A delivery robot's lidar looks out through a slot in the rear shell. We want a dark surround that hides the works behind the slot and leaves the beam free over at least 200°. Datum: robot's centre line, y rear, z = 0 at the beam.

- Lidar: axis at y = 168, 50 mm across up to z = −11, slimmer above, top at z = 10. It is in place first; the surround comes in from behind and drops over it.
- Frame: two M4 nuts at x = ±142, z = 0, in faces at y = 117.
- Shell: lips along the slot on a 210 mm radius, from y = 45 rearward. The slot is about 26 mm high at the rear and narrows to 23 mm at y = 45. Beyond the lips' ends the shell's inner face lies on a 228 mm radius, and as little gap as possible may show there.

It carries only its own weight. 2,000 a year.

The beam must meet nothing, and the eye should meet only black. A pocket open to the rear does both, moulded in black ABS with 2.5 mm walls.

Its rim follows a 209 mm radius, 1 mm inside the shell's lips. The back wall stands at y = 122 to 124.5, well in front of the lidar's axis, so the view opens to about 209°. Floor and roof spread by 1° each, which frees the core and gives the beam more height toward the rim.

Of floor and roof only the floor is pierced, by a 53 mm hole that clears the lidar by 1.5 mm all round. That hole lies across the mould's opening and needs one slide.

In front of the back wall a thin curved band runs on to y = 45 on each side and blinds the rest of the slot. Small end tabs reach out to x = 220 and leave only about 3 mm to the shell. Two 9 mm bosses reach the frame faces and take M4 screws from the open side.

CAD program (CadQuery, mm):

```python
"""Lidar cowl. A black pocket round the lidar that closes the slot from inside.

Here z = 0 is the floor under the robot; the beam lies at z = 287.
"""

import math
import cadquery as cq

FRONT = (0, -1, 0)
BACK = (0, 1, 0)
CLEAR = {3: 3.4, 4: 4.5, 5: 5.5, 6: 6.6}  # ISO 273 clearance holes
DRAFT = 1
ROOT_ROUND = 0.8
INSERT_BOSS_D = 9
LIDAR_Z = 287
SLOT_INNER_R, SLOT_LIP_Y = 210, 45
UPRIGHT_Y = 95
UPRIGHT_W = 44
BRACE_X = 142
FLANGE_Y = UPRIGHT_Y + UPRIGHT_W / 2
COWL_Y, COWL_H, COWL_T, COWL_GAP, COWL_HOLE, COWL_END = 122, 20, 2.5, 1, 53, 220
LIDAR_Y = 168
FAR = 600


def tan(angle):
    return math.tan(math.radians(angle))


def peg(at, way, d, length, draft=DRAFT):
    """A drafted round boss or core pin, d across at its start; it widens along its way."""
    cone = cq.Solid.makeCone(d / 2, d / 2 + length * tan(draft), length, cq.Vector(*at), cq.Vector(*way))
    return cq.Workplane(obj=cone)


def drum(r):
    return cq.Workplane("XY").circle(r).extrude(2 * LIDAR_Z)


COWL_SCREWS = [(BRACE_X, LIDAR_Z), (-BRACE_X, LIDAR_Z)]


def cowl_slab(start, grow=0):
    """A level slab from y = start on, that thickens by its draft towards the back."""
    end = FAR / 2
    h0, h1 = [COWL_H / 2 + grow + y * tan(DRAFT) for y in (start, end)]
    return (
        cq.Workplane("YZ", origin=(0, 0, LIDAR_Z))
        .polyline([(start, -h0), (end, -h1), (end, h1), (start, h0)])
        .close()
        .extrude(FAR / 2, both=True)
    )


r = SLOT_INNER_R - COWL_GAP
lip = cq.Workplane("XY", origin=(0, SLOT_LIP_Y, LIDAR_Z)).box(
    2 * COWL_END, COWL_T, COWL_H, centered=(True, False, True)
)
front = cq.Workplane("XY").box(FAR, COWL_Y, 2 * LIDAR_Z, centered=(True, False, False))

cowl = (
    cowl_slab(SLOT_LIP_Y, COWL_T)
    .intersect(drum(r))
    .union(lip)
    .cut(drum(r - COWL_T).intersect(front))
)

for x, z in COWL_SCREWS:
    cowl = cowl.union(peg((x, FLANGE_Y, z), BACK, INSERT_BOSS_D, COWL_Y - FLANGE_Y + 1))

# The edges where the bosses stand on the wall
cowl = (
    cowl.edges("%CIRCLE")
    .filter(lambda e: abs(e.Center().y - COWL_Y) < 1e-4)
    .fillet(ROOT_ROUND)
)

cowl = cowl.cut(cowl_slab(COWL_Y + COWL_T)).cut(
    cq.Workplane("XY").center(0, LIDAR_Y).circle(COWL_HOLE / 2).extrude(LIDAR_Z)
)

for x, z in COWL_SCREWS:
    cowl = cowl.cut(peg((x, COWL_Y + COWL_T, z), FRONT, CLEAR[4], COWL_Y + COWL_T - FLANGE_Y))

result = cowl
```
